A pocket scale shuts like a book, and this is its front board. Origin: on the hinge axis, midway along it; x toward the free edge, z up with the cover shut (mm).
- Hinge: two 1.5 mm pins, in 12.4 mm gaps between lugs at y ±45.
- Deck that the cover lands on: z 2.85, x 1 to 100, y ±81.
- Console on the deck, inside the shut cover: x 3 to 98, y -79 to -40, top at z 5.45, its sides bevelled inward by 2 mm. At the latch at y -45 it is notched, 4 wide, from x 97.3 outward.
- Pan top: z 7.65. Nothing may touch it when shut.
- Opened by 180 degrees, the cover lies flat on a table 10.85 below the axis.
- Latch recesses in the deck's free edge: y ±45, 6 wide, 6 deep, with a ledge whose nose is at x 98.4, z 2.1.
- An instruction card, 90.5 x 157.5 x 0.2, is stuck inside.
- It must stay shut in a bag and open with a lift of at most 10 N.
- 200,000 a year.

Two planes fix the depth: the table is 10.85 mm from the axis and the deck 2.85 mm, so the cover is 8 mm deep. With a 1.8 mm floor and the card, 1.2 mm of air is left above the pan.

I mould it in ABS as a rimmed tray, with a floor that overhangs the rim by 1.5 mm to give fingers an edge to lift. Two knuckles, 12 mm long and bored 1.7 mm, turn freely on the pins. The spine is thickened by 0.8 mm outside at their roots, where the pull of a forced cover arrives. Slides form the bores.

Two tabs on the free edge, 4 mm wide, 5 mm long and 1.3 mm thick, carry barbs that catch 0.7 mm deep. The barbs slope both ways, so the cover snaps shut and lifts open without a button. The barbs are 0.9 mm high (BARB). At 1.1 mm they would catch 0.9 mm deep, and I estimate a lift of 10 to 12 N for that, which misses the limit by up to 2 N. With a catch of 0.7 mm the lift falls at least in proportion, to 0.7/0.9 of that, or 8 to 9 N. Should first mouldings hold too loosely, the mould can be cut deeper there; barbs that are too high would need steel welded in.

The part in FreeCAD (millimetres):

```python
"""Cover. Lying open side up, with its spine toward -x. z counts from its outer face; the hinge axis is at x -50.5, z 10.85."""

from math import acos, atan2, cos, hypot, radians, sin, tan

import FreeCAD as App
import Part
from FreeCAD import Vector

WIDTH, LENGTH, DECK = 99, 162, 13
WALL, RIB, DRAFT = 1.5, 1, 1
FLOOR = 1.8
OVERHANG = 1.5
EDGE_R = 0.8
CORNER_R = 2
SPINE_R = 5.5
SPINE_LEAN = 2
COVER_H = 8  # shut, it clears the pan by 1.2
FOOT_H = 1.5
FOOT_SINK = 0.8
LIFT = FOOT_H - FOOT_SINK
HINGE_X, HINGE_Y = -50.5, 45
HINGE_Z = (DECK + COVER_H - LIFT) / 2  # the open cover lies flat on the table
KNUCKLE_R = 2
KNUCKLE_L = 12
LUG_L = 8
LUG_RAMP = 3
BUTTRESS, BUTTRESS_H = 0.8, 2.8  # thickens the cover's spine at the knuckles
COVER_AXIS = COVER_H + DECK - HINGE_Z  # the hinge's height in the cover
PIN_BORE = 1.7
PIN_WINDOW, PIN_LIP = 7, 0.5  # short, to leave the knuckle two strong rings
LATCH_Y, TAB_W, TAB_L, TAB_T, TAB_X, TAB_BLEND = 45, 4, 5, 1.3, 48.1, 0.8
BARB = 0.9  # catches 0.7 deep; at 1.1 the lift would be an estimated 10 to 12 N
BARB_W = 2
BARB_AT = 3.2
BARB_IN = 1.6


def both(value):
    return (-value, value)


def block(w, l, start, end, draft=DRAFT):
    """A rectangle at height start, drawn up or down to end and narrowing on its way."""
    h = abs(end - start)
    inset = h * tan(radians(draft))
    body = Part.makeWedge(
        -w / 2, 0, -l / 2, -l / 2 + inset, -w / 2 + inset,
        w / 2, h, l / 2, l / 2 - inset, w / 2 - inset,
    )
    # the wedge narrows along its y
    body.rotate(Vector(0, 0, 0), Vector(1, 0, 0), 90 if end > start else -90)
    return body.translated(Vector(0, 0, start))


def prism(points, y, length):
    """A polygon of (x, z) points, extruded along y with its middle at y."""
    corners = [Vector(px, y - length / 2, pz) for px, pz in points]
    return Part.Face(Part.makePolygon(corners + corners[:1])).extrude(Vector(0, length, 0))


def within_spine(height, inset):
    """All that lies more than inset inside the floor and the rounded spine."""
    left = -WIDTH / 2 + inset
    foot = left + (height - inset) * tan(radians(SPINE_LEAN))
    body = prism([(left, height), (foot, inset), (WIDTH, inset), (WIDTH, height)], 0, 2 * LENGTH)
    bend = [e for e in body.Edges if e.CenterOfMass.isEqual(Vector(foot, 0, inset), 0.01)]
    return body.makeFillet(SPINE_R - inset, bend)


def book_board(height):
    """A floor with its overhanging, beaded edge and its half of the spine."""

    def beaded(edge):
        c = edge.CenterOfMass
        rim = abs(c.y) > LENGTH / 2 or c.x > WIDTH / 2
        return rim and c.z < height - 0.01 and not (c.x > 0 and 0.01 < c.z < FLOOR - 0.01)

    w, l = WIDTH + 2 * OVERHANG, LENGTH + 2 * OVERHANG
    board = Part.makeBox(w, l, height, Vector(-w / 2, -l / 2, 0))
    corners = [
        e for e in board.Edges
        if e.CenterOfMass.x > WIDTH / 2 and abs(e.CenterOfMass.y) > LENGTH / 2
    ]
    board = board.makeFillet(CORNER_R, corners)
    board = board.common(within_spine(height, 0)).cut(within_spine(height, FLOOR)).removeSplitter()
    return board.makeFillet(EDGE_R, [e for e in board.Edges if beaded(e)])


def knuckle(y, z, root, length, buttress=0):
    """A hinge eye at height z that runs out into the spine at height root."""
    start = y - length / 2

    def on_eye(angle):
        return Vector(HINGE_X + KNUCKLE_R * cos(angle), start, z + KNUCKLE_R * sin(angle))

    def tangent(point, side):
        dx, dz = point.x - HINGE_X, point.z - z
        return on_eye(atan2(dz, dx) + side * acos(KNUCKLE_R / hypot(dx, dz)))

    outer = Vector(-WIDTH / 2 - buttress, start, root)
    inner = Vector(FLOOR - WIDTH / 2, start, root)
    outer_top, inner_top = tangent(outer, -1), tangent(inner, 1)
    eye = Part.Wire([
        Part.LineSegment(outer, inner).toShape(),
        Part.LineSegment(inner, inner_top).toShape(),
        Part.Arc(inner_top, on_eye(radians(90)), outer_top).toShape(),
        Part.LineSegment(outer_top, outer).toShape(),
    ])
    return Part.Face(eye).extrude(Vector(0, length, 0))


def tongue_shape(width, length, x, z, depth, blend):
    """A round-ended strip that points up from height z, reaches from x outward and blends into its rim."""
    points = [
        (-width, -blend), (width, -blend), (width, 0), (width / 2 + 0.1, 0),
        (width / 2, length), (-width / 2, length), (-width / 2 - 0.1, 0), (-width, 0),
    ]
    corners = [Vector(x, py, z + pz) for py, pz in points]
    body = Part.Face(Part.makePolygon(corners + corners[:1])).extrude(Vector(depth, 0, 0))
    tip = [
        e for e in body.Edges
        if e.CenterOfMass.z > z + length - 0.01 and abs(e.CenterOfMass.y) > 0.1
    ]
    body = body.makeFillet(0.45 * width, tip)
    root = [
        e for e in body.Edges
        if abs(e.CenterOfMass.z - z) < 0.1 and abs(e.CenterOfMass.y) < 0.6 * width
    ]
    return body.makeFillet(blend, root)


flare = (COVER_H - FLOOR) * tan(radians(DRAFT))
cover = block(WIDTH + 2 * flare, LENGTH + 2 * flare, FLOOR, COVER_H)
cover = cover.cut(
    block(WIDTH + 2 * WALL, LENGTH - 2 * WALL, COVER_H, FLOOR).translated(Vector(-WALL * 2, 0, 0))
)
cover = cover.common(within_spine(COVER_H, RIB))
cover = cover.fuse(book_board(COVER_H))

# Knuckles, with the spine thickened on both sides of their roots; a window above the lip on which the pin pulls leaves it bare in the middle
buttress_l = KNUCKLE_L + 2 * (LUG_L - LUG_RAMP)
buttress_points = [
    (-BUTTRESS, 0), (0.2, -BUTTRESS_H), (FLOOR, FLOOR + 1 - COVER_H),
    (SPINE_R, FLOOR / 2 - COVER_H), (SPINE_R, FLOOR - COVER_H),
    (FLOOR + 1.5, FLOOR + 1.5 - COVER_H), (FLOOR + BUTTRESS, -1.3), (FLOOR, 0),
]
for y in both(HINGE_Y):
    cover = cover.fuse(knuckle(y, COVER_AXIS, COVER_H, KNUCKLE_L, BUTTRESS))
    cover = cover.fuse(
        prism([(px - WIDTH / 2, pz + COVER_H) for px, pz in buttress_points], y, buttress_l)
    )
    cover = cover.cut(
        Part.makeCylinder(
            PIN_BORE / 2, KNUCKLE_L, Vector(HINGE_X, y - KNUCKLE_L / 2, COVER_AXIS), Vector(0, 1, 0)
        )
    )
    cover = cover.cut(
        Part.makeBox(
            3, PIN_WINDOW, 3, Vector(HINGE_X + 0.5 - 3, y - PIN_WINDOW / 2, COVER_AXIS + PIN_LIP)
        )
    )

# Latch tabs, each with a barb that slopes both ways
for y in both(LATCH_Y):
    tab = tongue_shape(TAB_W, TAB_L, TAB_X, COVER_H, TAB_T, TAB_BLEND)
    cover = cover.fuse(tab.translated(Vector(0, y, 0)))
    barb_z = COVER_H + BARB_AT
    cover = cover.fuse(
        prism([(TAB_X, barb_z + BARB_IN), (TAB_X - BARB, barb_z), (TAB_X, COVER_H)], y, BARB_W)
    )
    # a rib fills the undercut below the barb
    cover = cover.fuse(
        block(2 * BARB + 0.1, BARB_W + 0.2, FLOOR, COVER_H, DRAFT / 2).translated(Vector(TAB_X, y, 0))
    )

result = cover.removeSplitter()
Part.show(result)
```
